This part closes the left end of a portable machine's housing and carries one of its two handles.

Datum: the housing's lower edge at mid width; y rear, z up.

- Cover: a folded hood, 126 mm wide and 135 high outside, 1.5 thick, open at this end. It is screwed down from above with M4 at y ±54, 8.5 mm in from this part's outer face.
- Frame behind: M5 threads at y -33 and 45, z 62.
- Handle outside: M4 screws at y -31 and 53, z 35. Its grip lies 23.5 to 31 mm out from this part.
- Start button: 16 mm thread at y 48, z 109.
- Double USB socket, reaching 1.1 mm into this part from behind: 15.1 mm wide, 17 high, centred at y -4, z 84.5.
- A foot bracket below rises to z -19.
- Load: 300 N on the handle, upward or outward.
- Workshop handling; 500 a year.

An upward pull on the handle decides the thickness. It acts at the middle of the grip, 28 mm out from the middle of the sheet, so the sheet at the frame's screws sees 300 x 28 = 8,400 N mm. An outward pull acts 27 mm below those screws and gives a little less, 8,100 N mm. With 2 mm S235 and the two screw holes taken off the width, the upward pull averages 8,400 / 77 = 109 MPa, under half the yield, which leaves room for the peaks beside the screws.

The panel is laser-cut, bent and powder coated. Two tabs, 14 mm wide, fold inward under the cover and take its screws. Their holes are drilled after bending, so the bend's tolerance does not move them. A round relief at the inner foot of each tab keeps the sheet from tearing.

Two millimetres are too thin for M4 threads, so handle and cover screws go into clinch nuts in 5.4 mm holes.

The USB opening is 16.5 x 19 mm, which leaves 0.7 mm at each side and 1 mm above and below the socket. The button's hole has 0.2 mm of play. Below the housing a skirt comes down 18 mm and ends 1 mm above the raised bracket. A skirt of 19 mm would reach right to the bracket's top and leave no gap for the coat and for the play of the screws in their holes, so the two edges would meet and chip the paint.

The model, in CadQuery:

```python
"""Left panel."""

import cadquery as cq

CLEARANCE = {2.5: 2.7, 3: 3.4, 4: 4.5, 5: 5.5, 8: 9}  # ISO 273 medium; fine for M2.5
CLINCH_HOLE = 5.4  # self-clinching nut M4
PANEL_PLAY = 0.2
BOX_L, BOX_W, BOX_H = 250, 126, 135
BOX_Z = 125
PANEL_T, PANEL_R = 2, 2
SKIRT_W, SKIRT_H = 82, 18  # ends 1 above the raised foot bracket
TAB_Y0, TAB_Y1, TAB_L = 46, 60, 16
COVER_T = 1.5
COVER_SCREW_X, COVER_SCREW_Y = 116.5, 54
TAB_HOLES = [(BOX_L / 2 - COVER_SCREW_X, s * COVER_SCREW_Y, BOX_H - COVER_T) for s in (-1, 1)]
START_Y, START_Z, START_D = 48, 234, 16
USB_Y, USB_Z, USB_W, USB_H = -4, 209.5, 16.5, 19
PANEL_SCREW_YS, PANEL_SCREW_Z = (-33, 45), 187
HANDLE_Y, HANDLE_Z = 11, 160
HANDLE_HOLES = 84
HANDLE_SCREW_YS = [HANDLE_Y + s * HANDLE_HOLES / 2 for s in (-1, 1)]


def drilled(points, d):
    """Cutters for holes through the panel, at (y, z) points."""
    return cq.Workplane("YZ").pushPoints(points).circle(d / 2).extrude(PANEL_T)


def end_panel_blank(hand):
    """What both ends share. The outer face lies on x = 0, the tabs for the cover point to +x, and hand is the way of the product's y."""
    tab_top = BOX_H - COVER_T
    root = tab_top - PANEL_R - 2 * PANEL_T
    half = [
        (SKIRT_W / 2, -SKIRT_H),
        (BOX_W / 2, 0),
        (BOX_W / 2, root),
        (TAB_Y0 - PANEL_T, root),
        (TAB_Y0 - PANEL_T, BOX_H),
    ]
    outline = half + [(-y, z) for y, z in reversed(half)]
    relief_y = TAB_Y0 - PANEL_T / 2
    plate = (
        cq.Workplane("YZ")
        .polyline(outline)
        .close()
        .extrude(PANEL_T)
        .cut(drilled([(-relief_y, root), (relief_y, root)], PANEL_T))  # bend relief
        .cut(drilled([(hand * y, PANEL_SCREW_Z - BOX_Z) for y in PANEL_SCREW_YS], CLEARANCE[5]))
        .cut(drilled([(hand * y, HANDLE_Z - BOX_Z) for y in HANDLE_SCREW_YS], CLINCH_HOLE))
    )

    outer_r = PANEL_R + PANEL_T
    tab = (
        cq.Workplane("XZ", origin=(0, TAB_Y1, 0))
        .moveTo(0, root)
        .lineTo(0, tab_top - outer_r)
        .tangentArcPoint((outer_r, outer_r))
        .lineTo(TAB_L, tab_top)
        .lineTo(TAB_L, tab_top - PANEL_T)
        .lineTo(outer_r, tab_top - PANEL_T)
        .tangentArcPoint((-PANEL_R, -PANEL_R))
        .lineTo(PANEL_T, root)
        .close()
        .extrude(TAB_Y1 - TAB_Y0)
    )
    tab_holes = cq.Workplane("XY").pushPoints(TAB_HOLES).circle(CLINCH_HOLE / 2).extrude(-PANEL_T)
    return plate.union(tab).union(tab.mirror("XZ")).cut(tab_holes)


# stacked USB A socket
usb = (
    cq.Workplane("YZ")
    .center(USB_Y, USB_Z - BOX_Z)
    .rect(USB_W, USB_H)
    .extrude(PANEL_T)
    .edges("|X")
    .fillet(0.5)
)

result = (
    end_panel_blank(1)
    .cut(drilled([(START_Y, START_Z - BOX_Z)], START_D + PANEL_PLAY))
    .cut(usb)
)
```
